Eight tips purge reagent and cleaning liquid into a removable vessel, which drains through the laboratory's hose, 8 mm bore and 11.5 outside. We make 1,000 a year.

Datum: the bay's floor, on its centreline at the rear wall; distances run forward, sideways and up. The bay is 64.4 wide at the floor, 66 at the top, 23 high, and open in front at 128.5. The tips stand on the centreline from 18 to 81 forward, 41 to 86 up. A plate carrier sweeps over at 27 up. The vessel may project 85 beyond the bay, where the hose hangs.

Grooves at the foot of both walls, at least 1.6 deep and 2.6 high, run from 68.5 forward to the front, to hold the vessel down. Each wall also has a latch pocket 1.5 deep at 113 forward, with flanks of 20° and 35°. A reed switch 24 long lies under the floor, its middle 21.5 forward and 13 right, and looks for a 6 x 3 magnet over its rear half, 15.5 forward and 13 right.

It slides in and out by hand.

Polypropylene stands reagent, detergent and alcohol, and bends well enough for snap tabs moulded in one piece with the vessel. The walls are 2 mm.

The rim is 25 mm above the bay's floor, 2 mm under the carrier. Jets meet a ridge with 58° flanks, which turns them aside with less splash, and the trough's floor falls 3° to the drain.

The drain lies ahead of the bay, so the hose hangs free. Its spigot starts at 7.6 mm to enter the 8 mm bore and reaches 9.1 mm after 11 mm, a stretch of 14% that grips without a clip.

Low runners, 67.2 mm across, slide in the grooves. Two tabs, freed by slits, carry beads that overlap the bay's walls by 1.1 mm. Bending a tab that far strains it by 3 x 2 x 1.1 / (2 x 17²) = 1.1%. The beads' 20° faces ease it in, and the 35° faces hold it.

Ribs on the projecting sides give grip, and a boss underneath holds the magnet.

CAD program (build123d, mm):

```python
"""Priming vessel.

The origin is on the drain's axis at the rim; x runs right, y to the rear and z up.
The brief's datum, at the bay's rear wall, lies at (0, 158.5, -25).
"""

from functools import cache
from math import cos, radians, sin, tan
from build123d import *

X = Vector(1, 0, 0)
Z = Vector(0, 0, 1)
CUT = Mode.SUBTRACT
DRAFT = 1
SHUT_OFF = 3.5  # the lean of edges that a mould's parting climbs
VESSEL_X = 31.5
VESSEL_L = 158
VESSEL_H = 25
VESSEL_WALL = 2
SNAP_Y = 47
RUNNER_X, RUNNER_Y, RUNNER_H, VESSEL_MAGNET = 33.6, (58, 88), 2.4, (13, 143, 0.3 - VESSEL_H)
BEAD_H, BEAD_HOLD, BEAD_LEAD = 2.25, 35, 20
SPIGOT_Z = -40


def facing(point, normal):
    return Plane(Vector(point), z_dir=normal).location


def shape(*corners):
    """A face through corners (x, y) or (x, y, radius)."""
    with BuildSketch() as sketch:
        Polygon(*[c[:2] for c in corners], align=None)
        for c in corners:
            if c[2:] and c[2]:
                fillet(sketch.vertices().sort_by_distance((*c[:2], 0))[0], c[2])
    face = sketch.face()
    return face if face.normal_at().Z > 0 else -face


def rect(x0, x1, y0, y1, r=0):
    return shape((x0, y0, r), (x1, y0, r), (x1, y1, r), (x0, y1, r))


def disc(x, y, d):
    return Pos(x, y) * Face(Wire.make_circle(d / 2))


def raise_z(face, z0, z1, draft=0, mode=Mode.ADD):
    """Extrudes a plan from z0 to z1; a positive draft narrows it on the way."""
    extrude(Pos(Z=z0) * (face if z1 > z0 else -face), abs(z1 - z0), taper=draft, mode=mode)


def push_x(face, x0, x1, mode=Mode.ADD):
    """Extrudes a side view (y, z) from x0 to x1."""
    extrude(Pos(X=x0) * (Plane.YZ * face), x1 - x0, dir=X, mode=mode)


def block(x0, x1, y0, y1, z0, z1, mode=Mode.ADD):
    with Locations(((x0 + x1) / 2, (y0 + y1) / 2, (z0 + z1) / 2)):
        Box(abs(x1 - x0), abs(y1 - y0), abs(z1 - z0), mode=mode)


def drill(points, along, *steps):
    """Holes at the points, in steps of (diameter, depth)."""
    for d, depth in steps:
        with Locations(*[facing(p, along) for p in points]):
            Cylinder(d / 2, depth, align=(Align.CENTER, Align.CENTER, Align.MIN), mode=CUT)


def turned(*profile):
    """A solid of revolution about z through (radius, z)."""
    with BuildPart() as body:
        revolve(Plane.XZ * shape(*profile), Axis.Z)
    return body.part


def snap_bead(side):
    """In the vessel's plan: a steep face that holds, and a flat one that leads in"""
    hold, lead = (BEAD_H / tan(radians(a)) for a in (BEAD_HOLD, BEAD_LEAD))
    corners = [(-1, -2 - hold), (0, -2 - hold), (BEAD_H, -2), (BEAD_H, -1), (0, lead - 1), (-1, lead - 1)]
    return shape(*[(side * (VESSEL_X + x), SNAP_Y + y) for x, y in corners])


def trough(grow):
    """The vessel's hollow, which falls toward the drain and has a ridge under the jets."""
    w, neck, rear = 21.5 + grow, 11.5 + grow, VESSEL_L - 8 + grow
    with BuildPart() as hollow:
        plan = shape((neck, 0), (neck, 15, 14 - grow), (w, 29, 14 + grow), (w, rear, 7 + grow), (-w, rear, 7 + grow), (-w, 29, 14 + grow), (-neck, 15, 14 - grow), (-neck, 0))
        raise_z((plan + disc(0, 0, 2 * neck)).face(), 0, -26, 8)
        split(bisect_by=Plane((0, 0, -20 - grow), z_dir=(0, -sin(radians(3)), cos(radians(3)))))
        fillet(hollow.faces().sort_by(Axis.Z)[0].edges(), 4.5 + grow)
        ridge = Plane.XZ * shape((-12, -21), (12, -21), (0, -2, 2.8 - grow))
        foot = [Pos(0, y, z - 1.9 * grow) * ridge for y, z in ((22, -19), (40, -5), (VESSEL_L + 5, 1.5))]
        loft(foot, ruled=True, mode=CUT)
    return hollow.part


def vessel_plan(inset):
    x, nose = VESSEL_X - inset, 18 - inset
    return (shape((nose, -1), (nose, 4 + inset, 1 + inset), (x, 4 + inset, 4 - inset), (x, VESSEL_L - inset, 6 - inset), (-x, VESSEL_L - inset, 6 - inset),
                  (-x, 4 + inset, 4 - inset), (-nose, 4 + inset, 1 + inset), (-nose, -1)) + disc(0, -1, 2 * nose)).face()


@cache
def vessel_skin():
    with BuildPart() as skin:
        raise_z(vessel_plan(0), 0, -VESSEL_H, -DRAFT)
        fillet(skin.edges().group_by(Axis.Z)[-1], 1.2)
        for side in (-1, 1):  # the beads stand 1.1 over the bay's walls
            extrude(Pos(Z=-VESSEL_H) * snap_bead(side), 19, dir=(-side * BEAD_H, 0, 19))
        raise_z(rect(-RUNNER_X, RUNNER_X, *RUNNER_Y, 4), -VESSEL_H, RUNNER_H - VESSEL_H, DRAFT)
        with Locations(*[(side * (VESSEL_X - 0.2), 10 + 3 * k) for side in (-1, 1) for k in range(6)]):  # grip ribs
            add(turned((0, -VESSEL_H), (1.2, -VESSEL_H), (0.8, -3), (0, -2)))
        add(trough(0), mode=CUT)
    return skin.part


def drain_bore():
    return turned((0, SPIGOT_Z), (2.9, SPIGOT_Z), (2.5, -18), (0, -18))


def snap_slits():
    """They free the vessel's two snap tabs"""
    with BuildPart() as slits:
        notches([(side * VESSEL_X, SNAP_Y + y) for side in (-1, 1) for y in (-7, 7)], 1.5, -VESSEL_H, -5, 8)
    return slits.part


def notches(places, width, rim, bottom, length=4):
    """The rooms of flared notches across walls that run along y, from an open edge at height rim to a round end at height bottom."""
    way = 1 if rim > bottom else -1
    flare = abs(rim + way - bottom) * tan(radians(SHUT_OFF))
    for x, y in places:
        push_x(shape((y - width / 2, bottom, width / 2 - 0.1), (y + width / 2, bottom, width / 2 - 0.1), (y + width / 2 + flare, rim + way), (y - width / 2 - flare, rim + way)), x - length / 2, x + length / 2)


with BuildPart() as room:
    raise_z(vessel_plan(VESSEL_WALL), -VESSEL_WALL, -VESSEL_H - 1, -DRAFT)
    add(trough(VESSEL_WALL), mode=CUT)
    raise_z(disc(*VESSEL_MAGNET[:2], 9), VESSEL_MAGNET[2], 0, -DRAFT, CUT)
with BuildPart() as vessel:
    add(vessel_skin())
    add(room.part, mode=CUT)
    add(turned((0, SPIGOT_Z), (3.8, SPIGOT_Z), (4.4, SPIGOT_Z + 2), (4.7, -21), (0, -21)))  # plain taper that stretches a hose of 8 bore by a seventh
    add(drain_bore(), mode=CUT)
    drill([VESSEL_MAGNET], Z, (5.8, 3), (5, 9))
    add(snap_slits(), mode=CUT)
    for side in (-1, 1):
        block(side * 28, side * 35, SNAP_Y - 7, SNAP_Y + 7, -VESSEL_H, 0.6 - VESSEL_H, CUT)

result = vessel.part
```
